Needed: 6,000 a year of a part that sits on each end of a servo motor's stator core and keeps the coils off the iron and out of the rotor's way.

- The core has twelve teeth, 10 mm wide, between radii of 38.5 and 55 mm. Slot mouths are 3 mm wide.
- Slot liners and wedges stand 3 mm out of the core and must be lapped over that length.
- Coils are wound over this part. Their heads build up 4.2 mm at a radius of 39 mm and 8.3 mm at 54.2 mm.
- The rotor, 70.6 mm across, passes through.
- The housing is 121 mm inside.
- At one end a flat ring board, 119 mm across, must rest clear of the coils.
- Inverter voltage from a 750 V bus; windings up to 130 °C.

The part has to insulate, take the pull of the wire and stay stiff at 130 °C. Glass-filled, flame-retardant PBT does this, and moulding forms all twelve teeth at once. The mould parts at the face that lies on the core.

The base repeats the core's slot outline and is 3 mm thick, so liners and wedges end flush with it and leave no bare edge of iron beside the wire.

With that base, the coil heads reach 7.2 mm at the inside and 11.3 mm at the outside. A guard 8 mm high on each tooth therefore keeps the turns out of the bore. A continuous outer wall, 12.5 mm high, carries the ring board 1.2 mm above the coils. The wall tapers from 2 to 1.6 mm for release.

The 73 mm bore clears the rotor by 1.2 mm, and the 119 mm outside clears the housing by 1 mm.

The model, in build123d:

```python
"""End insulator."""

import math
from build123d import *

STATOR_BORE = 72
SLOTS = 12
TOOTH_W, TOOTH_NECK, TOOTH_ROOT, MOUTH_W, MOUTH_R = 10, 38.5, 55, 3, 37.2
LINER_R = 0.5
CUFF = 3  # liners and wedges stand this far out of the stack and lap the end insulators: the least path from wire to iron
INSULATOR_D, INSULATOR_H, GUARD_H = 119, 12.5, 8
CUT = Mode.SUBTRACT


def prism(sketch, start, end, draft=0, on=Plane.XY):
    """A sketch extruded from one level to another, narrowing by the draft."""
    with BuildPart() as feature:
        extrude(sketch, amount=abs(end - start), dir=(0, 0, 1), taper=draft)
    return on.offset(start).location * (feature.part if end > start else feature.part.mirror(Plane.XY))


def turned(profile):
    """A closed profile of (diameter, z), revolved about z."""
    with BuildPart() as feature:
        with BuildSketch(Plane.XZ):
            with BuildLine():
                Polyline(*[(d / 2, z) for d, z in profile], close=True)
            make_face()
        revolve(axis=Axis.Z)
    return feature.part


def plan(back, front, width, back_r, front_r=None):
    """A rectangle from back to front, centred across, with rounded corners."""
    with BuildSketch() as sketch:
        with Locations(((back + front) / 2, 0)):
            Rectangle(front - back, width)
        fillet(sketch.vertices().group_by(Axis.X)[0], back_r)
        fillet(sketch.vertices().group_by(Axis.X)[-1], front_r or back_r)
    return sketch.sketch


def on_tooth(radial, sideways):
    """A point beside a tooth, seen from the slot that lies along x."""
    half = math.radians(180 / SLOTS)
    return radial * math.cos(half) + sideways * math.sin(half), radial * math.sin(half) - sideways * math.cos(half)


def slot_corners():
    side = [(STATOR_BORE / 2 - 2, MOUTH_W / 2), (MOUTH_R, MOUTH_W / 2), on_tooth(TOOTH_NECK, TOOTH_W / 2), on_tooth(TOOTH_ROOT, TOOTH_W / 2)]
    return [*[(x, -y) for x, y in side], (TOOTH_ROOT / math.cos(math.pi / SLOTS), 0), *side[::-1]]


def slotted_ring(outer, bore):
    with BuildSketch() as slot:
        Polygon(*slot_corners(), align=None)
        fillet(slot.vertices(), LINER_R)
    with BuildSketch() as ring:
        Circle(outer / 2)
        Circle(bore / 2, mode=CUT)
        with PolarLocations(0, SLOTS, 180 / SLOTS):
            add(slot.sketch, mode=CUT)
    return ring.sketch


with BuildPart() as insulator:
    extrude(slotted_ring(INSULATOR_D, STATOR_BORE + 1), amount=CUFF)
    add(turned([(INSULATOR_D, CUFF), (INSULATOR_D - 0.4, INSULATOR_H), (INSULATOR_D - 3.6, INSULATOR_H), (INSULATOR_D - 4, CUFF)]))
    guard = prism(plan(MOUTH_R, TOOTH_NECK + 0.3, TOOTH_W - 0.4, 0.4), CUFF, GUARD_H, 1)  # keeps the coil out of the bore
    with PolarLocations(0, SLOTS):
        add(guard)

result = insulator.part
```
